Each relay has four fixed contacts, and each needs a conducting support, 400,000 a year, for 17 A under a dry cover. In mm from the top of an insulating block (z 0), the support passes down a 3.3 × 0.9 slot that is 5.8 deep; above, it carries a contact with a 4.4 head and a 2.0 shank centred at z 2.88, and a moving carrier passes at z 5.9. Below, it must connect to a 1.4 copper wire that lies level at z −7.1, square to the slot's long side, and is already in place when the support comes down over it; the contacts press with up to 0.4 N, and fitters set their 0.75 gap by bending the support by hand.

The support has to hold still under 0.4 N and yet bend by hand and stay bent. A flat blank of 0.8 mm brass does both: at the contact it gives 0.4 × 2.9³ / (3 × 110,000 × 0.21), well under 0.001 mm. It is pierced and blanked, then silver-plated.

The head is 5 mm wide, to back the 4.4 mm contact, and its rounded top ends at z 5.4, below the carrier. The shank is 3.2 mm wide, which leaves a 0.9 mm shoulder on each side to stand on the block. Under the block its edges are staked out by 0.35 mm each, so it cannot lift. The shank's section is 3.2 × 0.8 = 2.6 mm², or 6.6 A/mm² at 17 A.

The lower end is blanked as an open fork with a 2.4 mm mouth, because it must come down over a wire that is already there. It is then closed to a 1.45 mm eye and soldered. The eye keeps its full 1.45 mm through the staking too, which reaches down to z −6.6: a wedge left whole across the shank would fill the top of the eye and leave 1.2 mm of height for the 1.4 mm wire.

The part in FreeCAD (millimetres):

```python
"""Contact bracket, staked and with its fork closed. It lies flat: its y is the brief's z, from the top of the block."""

import FreeCAD as App
import Part
from FreeCAD import Vector
from math import cos, radians, sin

PLAY, FIT = 0.2, 0.1  # where pieces move, and where they sit
HINGE_Z = 72.8
SWING = 3
BLADE_W = 5
BLADE_T = 0.3
BLADE_SEAT = 4.5
CONTACT_ARM = 24.3
CONTACT_SHANK = 2
BLOCK_Z = 44.5
BLOCK_T = 3
SEAT_H = 1.4
TERMINAL_T, SHANK_W, CRIMP_DOWN = 0.8, 3.2, 7.1
SEAT_Z = BLOCK_Z + SEAT_H
BLADE_MID = BLADE_SEAT + BLADE_T / 2
CONTACT_Z = HINGE_Z + BLADE_MID * sin(radians(SWING)) - CONTACT_ARM * cos(radians(SWING))
LINK_D = 1.4
LINK_EYE = LINK_D + FIT / 2


def symmetric(half):
    """An outline from its right half; a corner is x, y and perhaps a radius."""
    return half + [(-x, *rest) for x, *rest in reversed(half)]


def round_end(width, start, end):
    """Right edge of a strip with a rounded end."""
    return [(width / 2, start), (width / 2, end, width / 2 - 0.1)]


BRACKET = [(SHANK_W / 2, 0), *round_end(BLADE_W, 0, CONTACT_Z - SEAT_Z + BLADE_W / 2)]
BRACKET_HOLE = (CONTACT_Z - SEAT_Z, CONTACT_SHANK)


def plate(corners, holes=()):
    """A plate from corners, with holes (y, diameter) on its middle line."""
    points = [Vector(corner[0], corner[1], 0) for corner in corners]
    solid = Part.Face(Part.makePolygon(points + points[:1])).extrude(Vector(0, 0, TERMINAL_T))
    for x, y, *radius in corners:
        if radius:
            middle = Vector(x, y, TERMINAL_T / 2)
            edges = [e for e in solid.Edges if e.CenterOfMass.distanceToPoint(middle) < 1e-4]
            solid = solid.makeFillet(radius[0], edges)
    for y, d in holes:
        solid = solid.cut(Part.makeCylinder(d / 2, TERMINAL_T, Vector(0, y, 0)))
    return solid


tail = [(SHANK_W / 2, -CRIMP_DOWN - SHANK_W / 2, SHANK_W / 2 - PLAY)]
piece = plate(symmetric(tail + BRACKET), [BRACKET_HOLE])
piece = piece.cut(Part.makeBox(PLAY, SHANK_W, TERMINAL_T, Vector(-PLAY / 2, -CRIMP_DOWN - SHANK_W, 0)))

under = -BLOCK_T - 2 * SEAT_H
stake = plate(symmetric([(SHANK_W / 2, under - 0.8), (SHANK_W / 2 + 0.35, under)]))

# The eye is cut last, so that the staking leaves it open for the wire
eye = Part.makeCylinder(LINK_EYE / 2, TERMINAL_T, Vector(0, -CRIMP_DOWN, 0))

result = piece.fuse(stake).cut(eye).removeSplitter()
Part.show(result)
```
